Background: a prosthetic hand has a rigid core with four metacarpals and a thumb stub. This part is the soft body round that core, from the wrist to the roots of the digits.

Frame in mm: wrist face y 0, y toward the fingers, x toward the little finger, z out of the back.

- Wrist: meets an oval of 66 x 33 flush.
- Core: PLA. Five tendon bores run through it, and slots for two nuts open on the palm side of its base. All of them must stay free of silicone.
- Fingers: their flesh begins on a line through x 0, y 95 that falls 16° toward the little finger. Root widths are 22.6, 19.7, 20.4 and 17.6; their thickness is 22 to 27.
- Thumb: its flesh begins 10 behind a joint at x -44, y 40, pointing 58° to the side. That joint bends 75° and must not be held back or torn loose.
- It presses against a 0.5 kg bottle about 65 in diameter.
- It is wiped damp, so no gap may open toward the core or the digits.
- Ten hands a year.

A soft body with no gaps can't be a separate cover. I cast it in silicone of Shore 00-35 directly round the core, in the same pour as the digits' flesh, so the borders with the digits are not seams. Silicone doesn't bond to bare PLA, though: at the wrist its rim, only 2 mm thick, could lift off the core and let damp in. Before the pour, the core needs a primer that bonds silicone to PLA, then its two nuts and the five tendons, which can't be put in once the flesh covers their openings, and last wax to shut the slots over the nuts and the bores round the tendons.

- The section grows from the wrist's oval into four knuckles, each matching its finger's root. The first section is the oval itself, with its 14 mm corners, so the two meet flush. A superellipse like the sections beyond it would stand up to 0.9 mm proud of the oval's corners on the palm side, and lie up to 0.5 mm under it on the back.
- The widest line of palm and fingers lies at z -1.5. A two-part mould can part there and leave its flash where it is easily trimmed.
- Between the fingers, webs that are 15 mm thick at the knuckle line run out round, up to 11 mm beyond it. A sharp notch there would start tears, so between the fingers the palm thins to 16 mm where it meets the webs. At 0.72 of the fingers' thickness it would end about 19 mm thick, and drop to the webs in a square step of 1.8 to 2.7 mm on each face. The step that remains, up to 0.5 mm in the middle of a web and up to 1 mm wide in the corners beside the fingers, is rounded off in the mould.
- The ball of the thumb joins the palm through an 8 mm blend, which spreads the stretch as the thumb bends.
- A shallow dish, 2 mm deep, gives the bottle a wider bed.

CAD program (CadQuery, mm):

```python
"""Palm flesh."""

import math
import cadquery as cq

BONE_GAP = 2.6  # between the ends of two bones
BONE_FLAT = 2.6
BONE_DROP = 1.2  # a bone's axis lies this far to the palm side of the hinges
DIGITS = {  # root, splay, roll, lengths, head, shaft
    "Thumb": ((-44, 40), -58, 50, (23, 23, 28), 8.5, None),
    "Index": ((-24, 115), -1.3, 0, (27, 26, 23), 9.2, (-20, 7.5)),
    "Middle": ((-1, 112.5), 1.8, 0, (28.5, 31, 24.5), 8.3, (-5.5, 6.3)),
    "Ring": ((20, 107), 4.7, 0, (27, 25, 22.5), 8.6, (9, 7.2)),
    "Little": ((39.5, 96.5), 9.5, 0, (21.5, 19.5, 21), 6.6, (22.5, 5.3)),
}
FINGERS = ("Index", "Middle", "Ring", "Little")
HEAD_LENGTH, NECK = 7.5, 14  # a metacarpal's head is widest, and meets its shaft, this far behind the hinge
STUB_LENGTH, STUB_R = 26, 6  # the thumb's stub, back to the index metacarpal
MID = -1.5  # the widest line of hand and digits, where the mould parts
SKIN = {
    "Thumb": [(-32, -15, 8, -12, 9, 2.2), (-21, -20, 13, -17.5, 12, 2.2), (-8, -15, 15, -17, 12, 2.2), (2, -10, 15, -14.5, 11.5, 2.2), (12, -8.2, 12, -12, 10, 2.2),
              (23, -8.8, 9, -10.5, 8.5, 2.2), (35, -8.4, 8.6, -10, 8, 2.2), (46, -6.8, 8.2, -8.8, 7, 2.2), (64, -7.8, 6.6, -8.4, 6.6, 2.3)],
    "Index": [(-18, -11, 11.6, -14.5, 12, 2.6), (-10, -11, 11.6, -14.5, 12, 2.6), (0, -10, 10.2, -12, 10.5, 2.3), (12, -8.8, 8.8, -12, 9.5, 2.2),
              (27, -7.8, 7.8, -9.6, 7.6, 2.2), (38, -8.4, 8.4, -9.5, 8, 2.2), (53, -8.3, 8.3, -8.4, 6.4, 2.3), (66, -8.3, 8.3, -8.4, 6.4, 2.3)],
    "Middle": [(-22, -9.7, 10, -14.5, 12.5, 2.6), (-10, -9.7, 10, -14.5, 12.5, 2.6), (0, -9.4, 9.4, -12, 10.5, 2.3), (13, -8.8, 8.8, -12, 9.5, 2.2),
               (28.5, -8.2, 8.2, -9.8, 7.8, 2.2), (42, -8.5, 8.5, -9.7, 8.2, 2.2), (59.5, -8.3, 8.3, -8.4, 6.5, 2.3), (73.5, -8.5, 8.5, -8.4, 6.5, 2.3)],
    "Ring": [(-23, -9.6, 10.8, -14.2, 11.8, 2.6), (-11, -9.6, 10.8, -14.2, 11.8, 2.6), (0, -10.2, 10.4, -12, 10.3, 2.3), (12, -9, 9, -12, 9.4, 2.2),
             (27, -8, 8, -9.6, 7.6, 2.2), (38, -8.4, 8.4, -9.5, 8, 2.2), (52, -8.3, 8.3, -8.4, 6.4, 2.3), (64.5, -8.5, 8.5, -8.4, 6.4, 2.3)],
    "Little": [(-19, -7.6, 10, -12.5, 9.5, 2.6), (-10, -7.6, 10, -12.5, 9.5, 2.6), (0, -8.8, 8.4, -10.2, 8.2, 2.3), (10, -7.8, 7.8, -10, 7.5, 2.2),
               (21.5, -7.6, 7.6, -8.6, 6.4, 2.2), (31, -7.4, 7.4, -8.4, 6.4, 2.2), (41, -7, 7, -7.8, 5.6, 2.3), (53, -6.7, 6.7, -7.8, 5.6, 2.3)],
}
TIP_LIFT = 3  # each fingertip turns up toward its nail
PALM_SKIN = [(0, -33, 33, -16.5, 16.5, 3.2, 0), (12, -39.5, 33.5, -16.8, 16.3, 3.4, 0), (24, -43, 37, -16, 14.8, 2.9, 0), (40, -44, 41, -13.5, 12, 2.5, 0),
             (55, -42, 43.5, -12.5, 10.5, 2.5, 0.2), (70, -39.5, 45.3, -12.5, 10.5, 2.7, 0.5), (84, -35, 46.3, -13.5, 11.5, 3, 0.8)]
KNUCKLE_Y, KNUCKLE_SLANT, KNUCKLE_PROUD = 95, 16, 0.15  # the line on which the fingers leave the palm
WEB_PROUD = 0.5  # between two fingers the palm ends this far above the web, on each face
WEB_REACH, WEB_HALF = 11, 7.5  # the webs run out round, this far beyond the knuckle line and to each side of the widest line
HOLLOW_AT, HOLLOW_SIZE, HOLLOW_DEPTH = (8, 55), (13, 22), 2  # the dish in the palm: half axes where a ninth of its depth is left
THUMB_BLEND = 8  # between the thumb's ball and the palm
THUMB_ROOT, LENGTH_HALF = 10, 30  # the thumb's own flesh begins this far behind its first hinge; half the box round a length
THUMB_SIDE = 16  # and reaches this far toward the index
# Ovals are arched above and below, with round corners: half, top, bottom, sag, corner
BASE, BASE_LENGTH, BASE_EDGE = (31, 14.6, -14.6, 2.6, 12.5), 18, 2.5
CUFF = (33, 16.5, -16.5, 2.6, 14)  # the wrist's end, which the flesh meets flush


def ray(name, rolled=True):
    """The frame on a digit's first hinge: y along the digit, z out of its back."""
    root, splay, roll = DIGITS[name][:3]
    return cq.Location((*root, 0), (0, 0, 1), -splay) * cq.Location((0, 0, 0), (0, 1, 0), -roll * rolled)


def spot(name, x, y, z=0):
    """A point given in a digit's frame."""
    return cq.Vector(*(ray(name) * cq.Location((x, y, z))).toTuple()[0])


def even(rows, count):
    """Rows at even steps, on curves that pass through the given ones and never overshoot them."""
    steps = [math.hypot(b[0] - a[0], max(abs(v - u) for u, v in zip(a[1:5], b[1:5]))) for a, b in zip(rows, rows[1:])]
    rates = [[(v - u) / h for u, v in zip(a, b)] for a, b, h in zip(rows, rows[1:], steps)]
    slopes = [rates[0], *([2 * p * q / (p + q) if p * q > 0 else 0 for p, q in zip(a, b)] for a, b in zip(rates, rates[1:])), rates[-1]]
    run, out = [sum(steps[:k]) for k in range(len(steps) + 1)], []
    for i in range(count):
        s = i * run[-1] / (count - 1)
        k = min(sum(r <= s for r in run), len(steps)) - 1
        t, h = (s - run[k]) / steps[k], steps[k]
        out.append([(1 + 2 * t) * (1 - t) ** 2 * a + t * (1 - t) ** 2 * h * p + t * t * (3 - 2 * t) * b + t * t * (t - 1) * h * q
                    for a, b, p, q in zip(rows[k], rows[k + 1], slopes[k], slopes[k + 1])])
    return out


def oval_height(o, x):
    """Height of an oval's upper edge at x."""
    half, top, _, sag, corner = o
    arch, inner = (half**2 + sag**2) / (2 * sag), half - corner  # the arch's radius, and the x of the corner's centre
    if abs(x) < inner * arch / (arch - corner):
        return top - arch + math.sqrt(arch**2 - x**2)
    return top - arch + math.sqrt((arch - corner) ** 2 - inner**2) + math.sqrt(corner**2 - (abs(x) - inner) ** 2)


def fullness(u, n):
    """Height of a superellipse, 0 to 1, at u from -1 to 1."""
    return (1 - abs(u) ** n) ** (1 / n) if abs(u) < 1 - 1e-9 else 0


def outline(point, count):
    """A closed section from point(u, side), u from -1 to 1 across and side 1 for the back or -1 for the palm."""
    edges = []
    for side in (1, -1):
        turns = [k * math.pi / count for k in range(count + 1)]
        spots = [cq.Vector(*point(side * math.cos(t - math.sin(2 * t) / 8), side)) for t in turns]
        ways = [cq.Vector(0, 0, side * way * abs(near.z - end.z)) for way, end, near in ((1, spots[0], spots[1]), (-1, spots[-1], spots[-2]))]
        edges.append(cq.Edge.makeSpline(spots, tangents=ways, parameters=list(range(count + 1)), scale=False))
    return cq.Wire.assembleEdges(edges)


def metacarpal_head(name):
    """The domed head of a metacarpal, or the thumb's stub."""
    head, shaft = DIGITS[name][4:]
    start = (shaft[1] + 0.4, -NECK) if shaft else (STUB_R, -STUB_LENGTH)
    bone = (
        cq.Workplane("XY", origin=(0, 0, -BONE_DROP))
        .moveTo(*start)
        .spline([(head, -HEAD_LENGTH)], tangents=[(0.15, 1), (0, 1)], scale=False, includeCurrent=True)
        .spline([(BONE_FLAT, -BONE_GAP / 2)], tangents=[(0, 1), (-1, 0.15)], scale=False, includeCurrent=True)
        .lineTo(0, -BONE_GAP / 2)
        .lineTo(0, start[1])
        .close()
        .revolve(360, (0, 0), (0, 1))
        .rotate((0, 0, -BONE_DROP), (0, 1, -BONE_DROP), -90)
    )
    return bone.val().moved(ray(name))


def metacarpal_shaft(name):
    x, radius = DIGITS[name][5]
    a, b = cq.Vector(x, BASE_LENGTH - 3, 0), spot(name, 0, 1 - NECK, -BONE_DROP)
    return cq.Solid.makeCylinder(radius, (b - a).Length, a, b - a)


def solid_palm():
    """Base, metacarpals and thumb stub, before bores and nut slots."""
    half, top, bottom, sag, corner = BASE
    palm = (
        cq.Workplane("XZ")
        .moveTo(half, top - sag)
        .threePointArc((0, top), (-half, top - sag))
        .lineTo(-half, bottom + sag)
        .threePointArc((0, bottom), (half, bottom + sag))
        .close()
        .extrude(-BASE_LENGTH)
        .edges("|Y")
        .fillet(corner)
        .faces(">Y")
        .edges()
        .fillet(BASE_EDGE)
    )
    for name in FINGERS:
        palm = palm.union(metacarpal_shaft(name))
    for name in DIGITS:
        palm = palm.union(metacarpal_head(name))
    return palm


def digit_skin(name):
    """A digit's outside, in place."""
    rows = [(*row, MID) for row in SKIN[name]]
    y, x0, x1, z0, z1, n, _ = rows[-1]
    roll, depth = math.radians(DIGITS[name][2]), sum(DIGITS[name][3]) - y
    tip_x, tip_z = (x0 + x1) / 2 - 2 * TIP_LIFT * math.sin(roll), MID + TIP_LIFT * math.cos(roll)
    for f in (0.98, 0.92, 0.82, 0.68, 0.52, 0.34, 0.15):
        out = math.sqrt(1 - f * f)
        x, z = (x0 + x1) / 2 + (tip_x - (x0 + x1) / 2) * out**2, MID + (tip_z - MID) * out**2
        rows.append((y + depth * out, x - f * (x1 - x0) / 2, x + f * (x1 - x0) / 2, z + f * (z0 - MID), z + f * (z1 - MID), 2 + (n - 2) * f, z))

    def section(y, x0, x1, z0, z1, n, mid):
        return outline(lambda u, side: ((x0 + x1 + u * (x1 - x0)) / 2, y, mid + ((z1 if side > 0 else z0) - mid) * fullness(u, n)), 12)

    return cq.Solid.makeLoft([section(*row) for row in even(rows, 36)]).moved(ray(name, rolled=False))


def knuckle_plane():
    slant = math.radians(KNUCKLE_SLANT)
    return cq.Plane(origin=(0, KNUCKLE_Y, 0), normal=(math.sin(slant), math.cos(slant), 0))


def finger_roots():
    """Where each finger stands on the knuckle line: x0, x1, z0, z1, fullness."""
    plane, roots = knuckle_plane(), []
    for name in FINGERS:
        _, x0, x1, z0, z1, n = SKIN[name][0]
        edges = []
        for x in (x0 - KNUCKLE_PROUD, x1 + KNUCKLE_PROUD):
            start = spot(name, x, 0)
            way = spot(name, x, 1) - start
            edges.append(start.x + way.x * (plane.origin - start).dot(plane.zDir) / way.dot(plane.zDir))
        roots.append((*edges, z0 - KNUCKLE_PROUD, z1 + KNUCKLE_PROUD, n))
    return roots


def palm_skin():
    """From the oval cuff to four knuckles, with the dish in the palm and the thumb's ball."""
    roots = finger_roots()
    left, right, low, high = roots[0][0], roots[-1][1], min(r[2] for r in roots), max(r[3] for r in roots)

    def knuckles(u, side):
        x = (left + right + u * (right - left)) / 2
        shares, web = [], (WEB_HALF + WEB_PROUD) / (high - MID if side > 0 else MID - low)
        for k, (x0, x1, z0, z1, n) in enumerate(roots):
            v, tall = (2 * x - x0 - x1) / (x1 - x0), ((z1 - MID) / (high - MID) if side > 0 else (z0 - MID) / (low - MID))
            webbed = -1.3 * (k > 0) < v < 1.3 * (k < 3)
            shares.append(((tall * fullness(v, n)) ** 12 + (web * webbed) ** 12) ** (1 / 12))  # the larger, with a round corner
        return max(shares)

    def section(y, x0, x1, z0, z1, n, lobed):
        blend = math.sin(lobed * math.pi / 2) ** 6

        def point(u, side):
            x = (x0 + x1 + u * (x1 - x0)) / 2
            at = y - x * lobed * math.tan(math.radians(KNUCKLE_SLANT))
            share = (1 - blend) * fullness(u, n) + blend * knuckles(u, side)
            dish = max(1 - sum(((v - c) / r) ** 2 for v, c, r in zip((x, at), HOLLOW_AT, HOLLOW_SIZE)) / 1.5, 0) ** 2
            return x, at, MID + ((z1 if side > 0 else z0) - MID) * share + HOLLOW_DEPTH * dish * (side < 0)

        return outline(point, 56)

    def cuff(u, side):
        half = CUFF[0]
        return half * u, 0, side * oval_height(CUFF, half * u) if abs(u) < 1 - 1e-9 else MID

    def round_thumb(edge):
        """Whether an edge is where the thumb's ball leaves the palm, not an end of either or a side line."""
        middle = edge.positionAt(0.5)
        return middle.x > -60 and 1 < middle.y < 80 and abs(middle.z - MID) > 2

    rows = even([*PALM_SKIN, (KNUCKLE_Y, left, right, low, high, 3, 1)], 17)
    skin = cq.Solid.makeLoft([outline(cuff, 56), *(section(*row) for row in rows[1:])])
    return cq.Workplane(obj=skin).union(digit_skin("Thumb")).edges().filter(round_thumb).fillet(THUMB_BLEND)


def finger_webs():
    """An oval bar along the knuckle line, from inside the index to inside the little finger."""
    roots = finger_roots()
    first, last = ((root[0] + root[1]) / 2 for root in (roots[0], roots[-1]))
    slant = math.radians(KNUCKLE_SLANT)
    start = cq.Plane(
        origin=(first, KNUCKLE_Y - first * math.tan(slant), MID),
        xDir=(math.sin(slant), math.cos(slant), 0),
        normal=(math.cos(slant), -math.sin(slant), 0),
    )
    return cq.Workplane(start).ellipse(WEB_REACH, WEB_HALF, rotation_angle=180).extrude((last - first) / math.cos(slant))


def thumb_box():
    """Round the flesh that bends with the thumb's hinges."""
    box = (
        cq.Workplane("XY")
        .box(LENGTH_HALF + THUMB_SIDE, THUMB_ROOT + sum(DIGITS["Thumb"][3]) + LENGTH_HALF, 2 * LENGTH_HALF, centered=False)
        .translate((-LENGTH_HALF, -THUMB_ROOT, -LENGTH_HALF))
    )
    return box.val().moved(ray("Thumb", rolled=False))


def palm_flesh_outside():
    webs = finger_webs()
    for name in FINGERS:
        webs = webs.cut(digit_skin(name))
    beyond = cq.Workplane(knuckle_plane()).rect(200, 200).extrude(50)
    return webs.intersect(beyond).union(palm_skin()).cut(thumb_box())


result = palm_flesh_outside().cut(solid_palm())
```
